- Needed: 50,000 a year. Rear shell of a push walker's body, closing over legs, neck and axle.
- Datum midway between the shoulders, on the seam: X across, Y up, Z backward.
- Front shell: screw posts end at Z -6: (±62, 10), (±96, 10), (±124, -52), (±122, -128), (±94, -186), (±72, -240). Its flanks have a rebate 2.2 deep.
- Neck: 104 wide, back face at Z 13, down to Y -66; screwed at (±30, -58), pulling 83 N per screw and pressing on the shell near Y 10.
- Play panel: underside at Z -25, pressed with 120 N near Y -141.
- Leg hubs on X: 60 mm journals outboard of ±132.5; 66.6 x 4 flanges, each with two notches of 100 degrees, centred on ±Z while the legs point backward. The legs fold 90 degrees, to -Y.
- Cross-shaped locks, 53 by 12, core 26, between X ±110 and ±133.5; 18 mm springs from ±106.
- Axle: 6 mm, Y -254; washers at X ±103.2, in 12.8 mm pockets of the front wheels, whose inner faces are at X ±96.5.

Besides closing the body, this shell takes two loads that would bend a plain cover: the neck's and the panel's. It is a PP moulding, 31.5 mm deep along the spine and 38 mm at the shoulders, parted on the seam, with 2.5 mm walls.

The neck lies on a cross rib at Y 10, and two wells at Y -58 take its screws, so the pair of forces stays within one piece. Ribs run lengthways between them.

Four cross-shaped pillars, 11 mm wide, rise past the seam to 0.2 mm under the panel. They stand on ribs at Y -70 and -141, so 120 N on the panel goes into the back instead of bending the plate.

Twelve wells reach 6 mm past the seam to the front's posts and sink the screw heads. A tongue 2 mm high on each flank keeps the long edges in line. Half of each journal, lock window, spring seat and axle bore is cut in at the seam, and a lug at each shoulder ends the leg's folding.

The model, in build123d:

```python
"""Torso back. Screw wells, ribs that take the neck's moment, and pillars under the panel"""

from functools import cache
from math import acos, cos, degrees, radians, sin, tan
from build123d import *

FOLD = 90  # swing of a leg
REACH = 254  # shoulder to either axle
FRONT_WHEEL_X = 115
WALL, THIN, DRAFT, LEAST_DRAFT = 2.5, 2, 0.7, 0.55
PLAY = 0.3
POST_R = 3.25
CLEAR_R = 1.65
WELL_R = 3.7
WELL_FLOOR = 2
LIP, LIP_H = 1.15, 2  # step joint between shells
SHIELD = [(0, 25), (45, 25), (82, 20), (112, 0), (132, -35), (139, -78), (137, -118), (126, -160), (103, -198), (72, -233), (38, -252), (0, -258)]
PANEL = [(0, 1), (45, 0), (78, -6), (99, -19), (109, -41), (112, -70), (109, -105), (100, -140), (85, -172), (62, -202), (34, -221), (0, -227)]
SPINE_H = 31.5
SHOULDER_R, SHOULDER_X, SHOULDER_LONG, SHOULDER_BLEND = 38, 149, 72, 5
FOOT_X, FOOT_R, FOOT_EDGE, FOOT_BLEND = 92.5, 17, 4, 5
COLLAR_X, COLLAR_R = 95.8, 15
AXLE_R = 3
AXLE_HALF = 130.5
WASHER_T = 1.6
SADDLES = (35, 80)
SHOULDER_SCREWS, SIDE_SCREWS = [(62, 10), (96, 10), (124, -52)], [(122, -128), (94, -186), (72, -240)]
TORSO_SCREWS = SHOULDER_SCREWS + SIDE_SCREWS
RIB, NECK_RIB_Y, CROSS_RIBS, TAIL_RIB_H = 1.8, 10, (-70, -141), 10
PILLARS, PILLAR_W = list(zip((38, 27), CROSS_RIBS)), 11  # they back the panel
TORSO_JOINT = 6  # height at which wells meet posts
NECK_X = 52
NECK_H = 13
NECK_SCREWS = [(30, -58)]
JOURNAL_R = 30
FLANGE_R = 33.3
FLANGE_T = 4
HUB_X = 128.5
LOBE_R, LOBE_W, LOCK_CORE_R, LOCK_X, LOCK_L = 26.5, 12, 13, 116, 17.5
LOCK_WALLS = (119, 126)
LOCK_WALL_T = 2.6
STOP_NOTCH, STOP_SWING = 50, 1  # degrees: half a notch of the flange, and how far the lock's lobes bear before the stop does
SPRING_D = 18
SPRING_L = 25
SPRING_RAMP, SPRING_BUTTRESSES = 2, (-2, -11)
SPRING_X = LOCK_X + LOCK_L - WALL - SPRING_L
WHEEL_HUB_END = 10
NOSE_X, NOSE_R = FRONT_WHEEL_X - WHEEL_HUB_END - 0.2 - WASHER_T, 5.7  # the torso reaches into the wheel's pocket
PANEL_TOP = 27
PANEL_LOW = PANEL_TOP - THIN
CUT, KEEP = Mode.SUBTRACT, Mode.INTERSECT
SIDES = (-1, 1)


def both(points):
    """The points and their mirror images in X."""
    return [(s * x, y) for x, y in points for s in SIDES]


def polar(r, angle, at=(0, 0)):
    return at[0] + r * cos(radians(angle)), at[1] + r * sin(radians(angle))


def lean(height, draft=DRAFT):
    return abs(height) * tan(radians(draft))


def pin(r, z0, z1, at=(0, 0), draft=DRAFT):
    """A round of radius r at z0, which narrows toward z1 (widens, with a negative draft)."""
    plane = Plane((*at, z0), x_dir=(1, 0, 0), z_dir=(0, 0, z1 - z0))
    if not draft:
        return Solid.make_cylinder(r, abs(z1 - z0), plane)
    return Solid.make_cone(r, r - lean(z1 - z0, draft), abs(z1 - z0), plane)


def bar(lx, ly, z0, z1, at=(0, 0), turn=0, draft=DRAFT):
    """A block of lx by ly at z0, drafted like a pin."""
    d, up = lean(z1 - z0, draft), 1 if z1 > z0 else -1
    wedge = Solid.make_wedge(lx, abs(z1 - z0), ly, d, d, lx - d, ly - d)
    return Pos(*at, z0) * Rot(0, 0, turn) * Rot(90 * up, 0, 0) * Pos(-lx / 2, 0, -ly / 2) * wedge


def rod(r, x0, x1, y=0, z=0):
    """A cylinder along X."""
    return Solid.make_cylinder(r, x1 - x0, Plane((x0, y, z), x_dir=(0, 0, -1), z_dir=(1, 0, 0)))


def turned(profile, rounds=()):
    """A profile of (r, z) corners revolved about Z; rounds are (corner's number, radius)."""
    with BuildPart() as p:
        with BuildSketch(Plane.XZ) as s:
            add(Face(Wire.make_polygon(profile)))
            for k, r in rounds:
                fillet(s.vertices().sort_by_distance(profile[k])[0], r)
        revolve(axis=Axis.Z)
    return p.part


def hollowed(skin, *others):
    """The shell between a skin and its room, with what stands on it across the seam, closed by its rim."""
    floors = [[f for f in s.faces().filter_by(Plane.XY) if abs(f.center().Z) < 0.01] for s in (skin, *others)]
    rim = Sketch(floors[0]) - sum(floors[1:], [])
    return Solid(Shell([f for s, floor in zip((skin, *others), floors) for f in s.faces() if f not in floor] + rim.faces()))


def creases(part):
    """The edges above the seam in which the last feature met the rest."""
    return [e for e in part.edges(Select.NEW) if e.center().Z > 1]


def post(at, z0, z1, r=POST_R):
    """A screw boss whose face is at z0 and whose root is toward z1."""
    return pin(r, z0, z1, at, -DRAFT)


def well(at, z0, z1):
    """The outside of a screw well, whose floor is at z0."""
    return post(at, z0, z1, WELL_R + THIN)


def well_bore(at, z0, z1, clear_r=CLEAR_R):
    """The room for a screw's head or a boss, and the hole through the well's floor."""
    floor = z0 + WELL_FLOOR
    return Pos(*at) * turned([(0, z0 - 0.5), (clear_r, z0 - 0.5), (clear_r, floor), (WELL_R, floor), (WELL_R + lean(z1 - floor), z1), (0, z1)])


def pillars(places, width, z, draft, shift):
    """Cross-shaped pillars from the seam to z."""
    return [bar(width, RIB, 0, z, (x, y - by), turn, draft) for x, y in both(places) for turn, by in ((0, 0), (90, shift))]


def outline(half, count=56):
    """Even points round a smooth symmetric outline, clockwise from the top."""
    curve = Edge.make_spline([Vector(p) for p in half + [(-x, y) for x, y in half[-2:0:-1]]], periodic=True)
    return [curve.position_at(k / count) for k in range(count)]


def squircle(angle, n):
    """A point on a rounded square: n = 2 is a circle."""
    c, s = cos(radians(angle)), sin(radians(angle))
    r = (abs(c) ** n + abs(s) ** n) ** (-1 / n)
    return r * c, r * s


def inset(points, by):
    ways = [(b - a).normalized() for a, b in zip(points[-1:] + points[:-1], points[1:] + points[:1])]
    return [p + Vector(w.Y, -w.X) * by for p, w in zip(points, ways)]


def loop(points, z=0):
    return Wire([Edge.make_spline([p + Vector(0, 0, z) for p in points], periodic=True, parameters=list(range(len(points) + 1)))])


def fence(points, by, z0, z1, draft=0):
    """The outline, set in by so much at z0, extruded to z1 with draft."""
    points = points[3:] + points[:3]
    return Solid.make_loft([loop(inset(points, by), z0), loop(inset(points, by + lean(z1 - z0, draft)), z1)], ruled=True)


def step_joint(plan, wall, tongue, gap=0.15):
    """The tongue on one shell's rim, or the rebate for it in the other's. plan(by, z0, z1) is the rim set in by so much."""
    if tongue:
        return plan(LIP + gap, -LIP_H, 0) - plan(wall - 0.1, -LIP_H - 1, 1)
    return plan(LIP, -1, LIP_H + 0.2) - plan(wall + 0.5, -2, LIP_H + 1)


@cache
def torso_skin(height, wall):
    rim, crown = inset(outline(SHIELD), wall), inset(outline(PANEL), 2)
    bolster = [squircle(a, 2.3) for a in range(4, 77, 9)]
    (c0, s0), (c1, s1) = bolster[0], bolster[-1]
    rings = [loop([b + (a - b) * ((c - c1) / (c0 - c1)) for a, b in zip(rim, crown)], (height - wall) * (s - s0) / (s1 - s0)) for c, s in bolster]
    with BuildPart() as shoulder:
        with BuildSketch():
            with BuildLine():
                arc = [(SHOULDER_X - (SHOULDER_LONG - wall) * sin(radians(a)), (SHOULDER_R - wall) * cos(radians(a))) for a in range(-2, 71, 9)]
                Spline(arc)
                Polyline(arc[-1], (arc[-1][0], 0), (arc[0][0], 0), arc[0])
            make_face()
        revolve(axis=Axis.X, revolution_arc=180)
        add(bar(2 * (SHOULDER_X - wall), 200, 0, 50), mode=KEEP)
    r = FOOT_R - wall
    with BuildPart() as foot:
        with BuildSketch(Plane.YZ):
            with BuildLine():
                RadiusArc((-REACH - r, 0), (-REACH, r), r)
                Polyline((-REACH, r), (-REACH + 62, r), (-REACH + 62, 0), (-REACH - r, 0))
            make_face()
        extrude(amount=FOOT_X + 1, both=True)
        add(bar(2 * (FOOT_X - wall), 600, 0, 50, draft=2), mode=KEEP)
        fillet([e for e in foot.edges() if abs(e.center().X) > 50 and e.center().Z > 1 and e.center().Y < -REACH + 50], FOOT_EDGE - wall)
    with BuildPart() as collar:
        add(rod(COLLAR_R - wall, -COLLAR_X - 1, COLLAR_X + 1, -REACH))
        add(bar(2 * (COLLAR_X - wall), 600, 0, 50), mode=KEEP)
        if not wall:
            add(rod(NOSE_R, -NOSE_X - 1, NOSE_X + 1, -REACH) & bar(2 * NOSE_X, 600, 0, 50))
    with BuildPart() as p:
        add(Solid.make_loft(rings))
        add([shoulder.part, shoulder.part.mirror(Plane.YZ)])
        if not wall:
            fillet(creases(p), SHOULDER_BLEND)
        add(foot.part)
        if not wall:
            fillet(creases(p), FOOT_BLEND)
        add(collar.part)
    return p.part


def cross_window(half_r, half_w, core_r, x0, x1):
    """Half of the lock piece's outline, as a window through walls across X."""
    at = ((x0 + x1) / 2, 0)
    lead_in = bar(x1 - x0 + 1, 2 * half_r + 1.8, -0.1, 1.5, at, draft=35)
    return [bar(x1 - x0, 2 * half_r, -1, half_w, at), bar(x1 - x0, 2 * half_w + 0.6, -1, half_r, at, draft=LEAST_DRAFT), rod(core_r, x0, x1), lead_in]


def stop_lug(side):
    """It stands in a notch of the right hub's flange, toward that side of Y: a radial face stops splaying, an upright one folding."""
    r, splay, y = JOURNAL_R + 0.5, 90 - STOP_NOTCH + STOP_SWING, FLANGE_R * sin(radians(FOLD - STOP_NOTCH + STOP_SWING))
    corners = [polar(r, degrees(acos(y / r))), polar(r, splay), polar(40, splay), (y - lean(20), 41)]
    with BuildPart() as p:
        with BuildSketch(Plane.YZ.offset(HUB_X + FLANGE_T / 2)):
            Polygon(*[(side * u, v) for u, v in corners[::side]], align=None)
        extrude(amount=FLANGE_T, both=True)
    return p.part


def torso_ribs(stop_side):
    """Walls that both shells have"""
    ribs = [bar(RIB, 40, 0, 34, at, draft=-DRAFT) for at in both([(x, -REACH - 9) for x in SADDLES])]
    ribs.append(bar(2 * SPRING_X - THIN, RIB, 0, 40, (0, NECK_RIB_Y), draft=-DRAFT))
    for s in SIDES:
        ribs += [bar(LOCK_WALL_T, 84, 0, 40, (s * x, 0), draft=-LEAST_DRAFT) for x in (*LOCK_WALLS, HUB_X + FLANGE_T + 1.9)]
        ribs += [bar(LOCK_WALLS[1] - LOCK_WALLS[0], 3, 0, 40, (s * sum(LOCK_WALLS) / 2, side * y), draft=-LEAST_DRAFT) for side in SIDES for y in (LOBE_W / 2 + 1.2, LOBE_R - 2)]
        ribs.append(bar(LOCK_WALL_T, 25, 0, 40, (s * (SPRING_X - LOCK_WALL_T / 2), 0), draft=-LEAST_DRAFT))
        ribs += [bar(12, 1.5, 1, 40, (s * (SPRING_X - 8), y), draft=-LEAST_DRAFT) for y in SPRING_BUTTRESSES]
        ribs += [bar(4, 1.8, 0, 40, (s * (SPRING_X + 1.2), side * (SPRING_D / 2 + 1.4)), draft=-LEAST_DRAFT) for side in SIDES]
        ribs.append(bar(4, 1.8, SPRING_D / 2 + PLAY, 40, (s * (SPRING_X + 1.2), 0), draft=-LEAST_DRAFT))
    return ribs + [stop_lug(stop_side), stop_lug(stop_side).mirror(Plane.YZ)]


def torso_openings():
    """Journals, lock windows, ramps that press the springs in as the legs go down, axle seats and the neck's notch."""
    shoulder = [rod(JOURNAL_R + 0.2, HUB_X + FLANGE_T, SHOULDER_X + 1), bar(6, SPRING_D + 0.6, -0.1, 6, (SPRING_X - SPRING_RAMP + 3, 0), draft=22)]
    shoulder += cross_window(LOBE_R + PLAY, LOBE_W / 2 + 0.15, LOCK_CORE_R + PLAY, LOCK_WALLS[0] - 3, HUB_X - 0.3)
    neck = bar(2 * NECK_X + 0.5, 32, 0, NECK_H + 0.1, (0, 20))
    return [*shoulder, *(s.mirror(Plane.YZ) for s in shoulder), rod(AXLE_R + 0.05, -AXLE_HALF, AXLE_HALF, -REACH), neck]


def torso_lip(tongue):
    ring = step_joint(lambda by, z0, z1: fence(outline(SHIELD), by, z0, z1), WALL, tongue)
    return [ring & bar(50, 150, -5, 5, (s * 125, -122), draft=0) for s in SIDES]


low, tail = SPINE_H - WALL - 6, CROSS_RIBS[0]
with BuildPart() as fittings:
    add(torso_ribs(-1))
    add([well(at, -TORSO_JOINT, 40) for at in both(TORSO_SCREWS)] + [well(at, NECK_H, 40) for at in both(NECK_SCREWS)])
    add([bar(300, RIB, 0, 34, (0, y), draft=-LEAST_DRAFT) for y in CROSS_RIBS] + pillars(PILLARS, PILLAR_W, 34, -LEAST_DRAFT, 3))
    add([bar(RIB, NECK_RIB_Y - tail, NECK_H + PLAY, 34, (x, (NECK_RIB_Y + tail) / 2), draft=-DRAFT) for x, _ in both(NECK_SCREWS)])
    add([bar(1.4, 230, low, 34, (x, -106), draft=-1) for x in (-50, 50)])
with BuildPart() as room:
    add(torso_skin(SPINE_H, WALL))
    add(fittings.part, mode=CUT)
with BuildPart() as upstands:
    add([bar(220, RIB, 0, -TAIL_RIB_H, (0, tail), draft=LEAST_DRAFT), *pillars(PILLARS, PILLAR_W, 0.2 - PANEL_LOW, LEAST_DRAFT, 3)])
    add([well(at, -TORSO_JOINT, 0) for at in both(TORSO_SCREWS)] + torso_lip(True))
with BuildPart() as p:
    add(hollowed(torso_skin(SPINE_H, 0), room.part, upstands.part))
    add([well_bore(at, -TORSO_JOINT, 40) for at in both(TORSO_SCREWS)] + [well_bore(at, NECK_H, 40) for at in both(NECK_SCREWS)] + torso_openings(), mode=CUT)

result = p.part
```
